This panel closes the long side of a cabinet, and one person takes it off for service. The opening is 1670 mm wide between posts and 525 mm high between sill and hood. Datum: mid-width, sill top, frame's outer face.

Two pins, 8 mm thick and 5 mm high, stand on the sill at ±600 mm, 14 mm behind the outer face. Beside each post a 25 mm wide steel strip runs from 20 to 500 mm up, its front 26 mm behind the outer face, with 3 mm foam on it to be squeezed by a third. Quarter-turn locks with a 22 mm barrel and a tongue reaching 47 mm from the axis grip behind these strips. Snap-in recessed handles need cut-outs of 133 x 25 mm.

The cabinet holds 230 V equipment, so the panel needs an earth wire of its own. The hall is dry but dusty. 200 panels a year.

A flat sheet this long would rattle, so all four edges are folded back. The 24 mm lip leaves 2 mm to the strip, which squeezes the 3 mm foam by a third. In 1.5 mm DC01 the panel weighs about 11 kg, which one person can lift. It is 1666 x 522 mm: 2 mm free at each post and 3 mm under the hood.

The lower lip stands on the sill, over the pins. Its holes are 11 mm for 8 mm pins, so the panel can tip outward before it is lifted off.

The locks sit at ±780 mm. From there the tongue overlaps the strip by 17 mm and stays 8 mm off the post. They are 432 mm up, and the handles, at ±310 mm, are 459 mm up, so the panel tips toward whoever opens it. The corners are relieved for folding.

Paint and foam part the panel from the earthed frame, so its earth wire gets an M6 stud, welded to the panel's back 280 mm up. It is welded on before the panel is coated, and masked, so that the wire's lug meets bare metal. At 10 mm long it stays within the lip. Seen from outside it stands at +560 mm on one side of the cabinet, at -360 mm on the other, so 100 panels a year are made each way. The program draws the first; EARTH_X sets the other.

CAD program (build123d, mm):

```python
"""Side panel. Seen from outside; it stands on two pins and is held by two locks.
The origin is the middle of its outer face, 261 above the sill's top; y points up and z outward.
SILL_TOP, HOOD_Z, LOCK_Z, HANDLE_Z and EARTH_Z are heights above the floor."""

import math
from types import SimpleNamespace
from build123d import *

LENGTH = 1850
POST = 90
TUBE_T = 3
SILL_H = 100
SILL_Z = 20
SILL_TOP, HOOD_Z = SILL_Z + SILL_H, 645
SIDE_SPAN = LENGTH - 2 * POST
PANEL_R = 4
PANEL_T = 1.5
PANEL_LIP = 24
PANEL_GAP = 2
PANEL_H = HOOD_Z - SILL_TOP - 3
LOCK_X = 780
LOCK_Z = 552
LOCK_D = 22
HANDLE_X = 310
HANDLE_Z = 579
HANDLE_CUT = (133, 25)
PANEL_PINS, PANEL_PIN_IN = (-600, 600), 14
EARTH_X, EARTH_Z = 560, 400  # for the cabinet's other side EARTH_X is -360
PITCH = {2: 0.4, 3: 0.5, 4: 0.7, 5: 0.8, 6: 1, 8: 1.25, 10: 1.5, 12: 1.75, 16: 2, 20: 2.5}


def outline(corners):
    """A face through corners (x, y) or (x, y, radius)."""
    edges, ends = [], []
    for before, here, after in zip([corners[-1], *corners], corners, [*corners[1:], corners[0]]):
        p, r = Vector(*here[:2]), here[2] if len(here) > 2 else 0
        if not r:
            ends.append((p, p))
            continue
        a, b = (Vector(*before[:2]) - p).normalized(), (Vector(*after[:2]) - p).normalized()
        half = math.acos(a.dot(b)) / 2
        ends.append((p + a * (r / math.tan(half)), p + b * (r / math.tan(half))))
        edges.append(Edge.make_three_point_arc(ends[-1][0], p + (a + b).normalized() * (r / math.sin(half) - r), ends[-1][1]))
    edges += [Edge.make_line(p[1], q[0]) for p, q in zip(ends, [*ends[1:], ends[0]]) if (p[1] - q[0]).length > 1e-6]
    face = Face(Wire.combine(edges)[0])
    return face if face.normal_at().Z > 0 else -face


def folded(line, t, r):
    """The section of a sheet: its outside follows line, turning left round an inner radius r."""
    ways = [(Vector(*b) - Vector(*a)).normalized() for a, b in zip(line, line[1:])]
    lefts = [Vector(-w.Y, w.X) for w in ways]
    outer, inner = [], []
    for k, (p, a, b) in enumerate(zip(line, [lefts[0], *lefts], [*lefts, lefts[-1]])):
        q, bent = Vector(*p) + (a + b) * (t / (1 + a.dot(b))), 0 < k < len(ways)
        outer.append((*p, (r + t) * bent))
        inner.append((q.X, q.Y, r * bent))
    return outline(outer + inner[::-1])


def half_section(steps):
    """What a round piece is revolved from: corners (diameter, z), or (diameter, z, chamfer)."""
    corners = []
    for before, here, after in zip([steps[-1], *steps], steps, [*steps[1:], steps[0]]):
        p = Vector(here[0] / 2, here[1])
        cut = [p + (Vector(q[0] / 2, q[1]) - p).normalized() * here[2] for q in (before, after)] if len(here) > 2 else [p]
        corners += [(q.X, q.Y) for q in cut if not corners or math.dist(corners[-1], (q.X, q.Y)) > 1e-6]
    return Plane.XZ * outline(corners)


def spun(steps):
    return Solid.revolve(half_section(steps), 360, Axis.Z)


def facing(at, out):
    """The place at a point whose z looks along out."""
    return Plane(at, z_dir=out).location


def drill(piece, points, along, d=0, depth=0, tap=0, pitch=0, through=False, sink=0, counterbore=None, ream=False):
    """Holes from points along a direction (one, or one each). A tapped hole is drawn at its major diameter as deep as depth."""
    pitch = pitch or PITCH.get(tap, 0)
    d = round(tap - pitch, 2) if tap else d
    deep = depth + (2.5 * pitch if tap and not through else 0)
    steps = [(0, 0), *([(sink, 0), (tap or d, (d - sink) / 2)] if sink else [(counterbore[0], 0), (counterbore[0], -counterbore[1]), (d, -counterbore[1])] if counterbore else [(tap or d, 0)])]
    steps += [(tap or d, -depth), (0, -depth)] if through else [*([(tap, -depth), (d, -depth)] if tap else []), (d, -deep), (0, -deep - 0.3 * d)]
    tool, ways = spun(steps), along if isinstance(along, list) else [along] * len(points)
    add([tool.moved(facing(p, -Vector(w))) for p, w in zip(points, ways)], mode=Mode.SUBTRACT)
    piece.holes += [
        SimpleNamespace(at=tuple(p), along=tuple(w), d=d, depth=depth, deep=deep, tap=tap, pitch=pitch, through=through, sink=sink, counterbore=counterbore, ream=ream)
        for p, w in zip(points, ways)]


def finished(piece):
    """The solid, with a list of its drilled holes; a folded sheet has no turned section."""
    part = piece.part
    part.profile, part.holes = None, piece.holes
    return part


def wall_holes(piece, points, along, wall=TUBE_T, **sizes):
    drill(piece, points, along, depth=wall, through=True, **sizes)


def pan(width, height, depth, t, r, sides="xy"):
    """A sheet in z = 0 with its edges folded back to z = -depth; the corners are relieved."""
    gap, solids = (r + t + 0.5) * (sides == "xy"), []
    if "x" in sides:
        solids.append(Solid.extrude(Plane.XZ.offset(gap - height / 2) * folded([(width / 2, -depth), (width / 2, 0), (-width / 2, 0), (-width / 2, -depth)], t, r), (0, 2 * gap - height, 0)))
    if "y" in sides:
        solids.append(Solid.extrude(Plane.YZ.offset(gap - width / 2) * folded([(height / 2, -depth), (height / 2, 0), (-height / 2, 0), (-height / 2, -depth)], t, r), (width - 2 * gap, 0, 0)))
    return solids


PANEL_Z = SILL_TOP + PANEL_H / 2

with BuildPart() as panel:
    panel.holes = []  # drill adds to it
    add(pan(SIDE_SPAN - 2 * PANEL_GAP, PANEL_H, PANEL_LIP, PANEL_T, PANEL_R))
    with BuildSketch():
        with Locations(*[(x, HANDLE_Z - PANEL_Z) for x in (-HANDLE_X, HANDLE_X)]):
            Rectangle(*HANDLE_CUT)
        with Locations(*[(x, LOCK_Z - PANEL_Z) for x in (-LOCK_X, LOCK_X)]):
            Circle(LOCK_D / 2 + 0.25)
    extrude(amount=-PANEL_T, mode=Mode.SUBTRACT)
    wall_holes(panel, [(x, -PANEL_H / 2, -PANEL_PIN_IN) for x in PANEL_PINS], (0, 1, 0), PANEL_T, d=11)
    # Earth stud M6 x 10 with a wide flange, copper plated: welded on before coating, and masked
    stud = spun([(0, 0), (14, 0), (14, 1), (6, 1), (6, 10, 0.5), (0, 10)])
    add(stud.moved(facing((EARTH_X, EARTH_Z - PANEL_Z, -PANEL_T), (0, 0, -1))))

result = finished(panel)
```
